The right drive wheel of a floor robot hangs on a swinging arm, and this part is the arm's body and one half of its gearbox. Datum: the pivot axis and the motor's front face, outboard positive. The motor (24.4 mm, 6.4 mm nose, two M3 holes 17 mm apart) lies on the pivot, inboard. Gear pins of 2 x 14 mm stand at 14, 28 and 43 mm along the arm, and the wheel's 8 mm flanged bush at 59 mm. A cover closes the box at +11.5 mm. The housing guides the arm in a 28.25 mm round seat in its 1.8 mm wall, from about -2.3 to -0.5 mm. A spring pulls with 15 N parallel to the arm, toward the wheel, 34 mm above the pivot at +10 mm. The tyre, 66 mm across, turns 1 mm inboard of the datum face. The bush takes 31 N, and the wheel's torque reaches 0.5 N m. Dust must stay out; 50,000 a year.

The part is a bearing, a gearbox and a lever at once. Acetal slides well in the housing's seat and grips pressed pins, and one moulding keeps all the axes in line.

A 28 mm collar round the motor is the arm's journal. It leaves a wall of about 1.6 mm outside the motor, so the pivot takes no extra length. The box is a trough with 1.6 mm walls, drafted 0.7° from its open rim, and five 5.4 mm screw bosses stand round that rim.

The pins press into 1.95 mm blind holes in posts, whose tops also space the gears. The bush goes into a 7.92 mm bore in an 11 mm boss, 0.08 mm under its size.

The spring's lug is 3 mm thick and widens to 11.4 mm where it meets the body. There 15 N x 20 mm gives about 4.6 MPa, low enough for a load that never goes away.

CAD program (FreeCAD, mm):

```python
"""Right gear case. The origin lies on the pivot at the motor's front face; x runs to the wheel, z outboard, and -y is up."""

import math
import FreeCAD as App
import Part
from FreeCAD import Vector

WALL = 2
THIN = 1.6
BIG, SMALL = 2.9, 2.2
PILOT = {BIG: 2.3, SMALL: 1.75, 2: 1.6}
ARM_R = 14.2
CASE_SPLIT = 11.5
STAGES = [(0.5, 12, 44, 14), (0.5, 13, 43, 14), (0.75, 11, 28, 15), (1, 11, 20, 16)]  # module, pinion, wheel, centre distance: 56 to 1
LAYERS = [(1.9, 3.7), (4, 6.3), (6.6, 10), (10.3, 14.5)]  # at 0.5 N m the last two stages bear about 30 MPa at their roots
GEAR_DISH = 0.8
centres = lambda stages: [sum(stage[3] for stage in stages[:k + 1]) for k in range(len(stages))]
*ARM_PINS, ARM_L = centres(STAGES)
ARM_BOSS_R = 14.9
ARM_SCREWS = [(ARM_L + ARM_BOSS_R, 0), (ARM_L, ARM_BOSS_R), (ARM_L, -ARM_BOSS_R), (7, ARM_BOSS_R), (7, -ARM_BOSS_R)]
LUG_L, LUG_W, LUG_T, LUG_EYE = 34, 7, 3, 2.5  # the spring's lever
MOTOR_D = 24.4
MOTOR_PITCH = 17
PIN_FEET = (0.8, 1.2, 1.6)  # the pins stand in blind holes of case and cover
SIDES = (-1, 1)
UP = Vector(0, 0, 1)


def discs(d, at, z0, z1, draft=1):
    """Round solids of diameter d at z0, drawn out to z1 and narrowing by their draft on the way."""
    height = abs(z1 - z0)
    r0 = d / 2
    r1 = r0 - height * math.tan(math.radians(draft))
    if z1 < z0:
        r0, r1 = r1, r0
    solids = []
    for x, y in at:
        base = Vector(x, y, min(z0, z1))
        if draft:
            solids.append(Part.makeCone(r0, r1, height, base, UP))
        else:
            solids.append(Part.makeCylinder(r0, height, base, UP))
    return solids


def hull(r, length, z0, z1, draft):
    """Two circles on the x axis and their tangents, from z0 down to z1."""
    height = z0 - z1
    low = r - height * math.tan(math.radians(draft))
    half = Part.makeCone(low, r, height, Vector(0, 0, z1), UP, 180)
    near = half.rotated(Vector(0, 0, 0), UP, 90)
    far = half.rotated(Vector(0, 0, 0), UP, -90).translated(Vector(length, 0, 0))
    section = Part.makePolygon([
        Vector(0, -low, z1), Vector(0, low, z1), Vector(0, r, z0), Vector(0, -r, z0), Vector(0, -low, z1)])
    middle = Part.Face(section).extrude(Vector(length, 0, 0))
    return middle.fuse([near, far]).removeSplitter()


def countersinks(at, face, head, clear, way=-1):
    return discs(head, at, face, face + way * (head - clear + 0.2) / 2, 45)


def make_lug():
    end = -LUG_L - LUG_W / 2
    points = [(LUG_W / 2, -9), (LUG_W / 2, end), (-LUG_W / 2 + 0.6, end), (-9, -9), (LUG_W / 2, -9)]
    profile = Part.makePolygon([Vector(x, y, CASE_SPLIT - LUG_T) for x, y in points])
    lug = Part.Face(profile).extrude(Vector(0, 0, LUG_T))
    corners = [e for e in lug.Edges if e.BoundBox.ZLength > LUG_T / 2 and e.CenterOfMass.y < end + 0.1]
    return lug.makeFillet(3, corners)


def motor_seat(case):
    screws = [(0, s * MOTOR_PITCH / 2) for s in SIDES]
    case = case.fuse(discs(5.6, screws, THIN, WALL, 0)).removeSplitter()
    return case.cut(discs(6.6, [(0, 0)], 0, THIN, 0) + discs(3.2, screws, 0, WALL, 0))


def gear_posts(case, pins, tops):
    """Bosses that space the gears. The case grips their pins."""
    for x, top, foot in zip(pins, tops, PIN_FEET):
        at = [(x, 0)]
        case = case.fuse(discs(4.4, at, THIN, top)).removeSplitter()
        case = case.cut(discs(1.95, at, foot, top, 0))
        case = case.cut(countersinks(at, top, 2.7, 2.1))
    return case


CASE_POSTS = [low + GEAR_DISH - 0.15 for low, _ in LAYERS[:3]]
BUSH_Z = (-1.5, 6.5)


def make_right_gear_case():
    case = hull(ARM_R, ARM_L, CASE_SPLIT, 0, 0.7)
    case = case.fuse(discs(2 * ARM_R - 0.4, [(0, 0)], 0, -7, 0.7)).removeSplitter()
    case = case.fuse(make_lug()).removeSplitter()
    case = case.cut(hull(ARM_R - THIN, ARM_L, CASE_SPLIT, THIN, 0.7))
    case = case.fuse(discs(5.4, ARM_SCREWS, CASE_SPLIT, 0, 0.7)).removeSplitter()
    case = case.cut(discs(MOTOR_D + 0.4, [(0, 0)], -7, 0, 0.7))
    case = case.fuse(discs(11, [(ARM_L, 0)], THIN, BUSH_Z[1] - 0.3)).removeSplitter()
    case = case.cut(discs(7.92, [(ARM_L, 0)], BUSH_Z[1], 0, 0))
    case = case.cut(countersinks([(ARM_L, 0)], 0, 8.7, 7.92, 1))
    # Deep holes, which narrow from the split so that their pins draw.
    case = case.cut(discs(PILOT[SMALL], ARM_SCREWS, CASE_SPLIT, 1.2, 0.6))
    case = case.cut(discs(LUG_EYE, [(0, -LUG_L)], CASE_SPLIT, CASE_SPLIT - LUG_T, 0))
    case = gear_posts(case, ARM_PINS, CASE_POSTS)
    case = motor_seat(case)
    return case.removeSplitter()


result = make_right_gear_case()
Part.show(result)
```
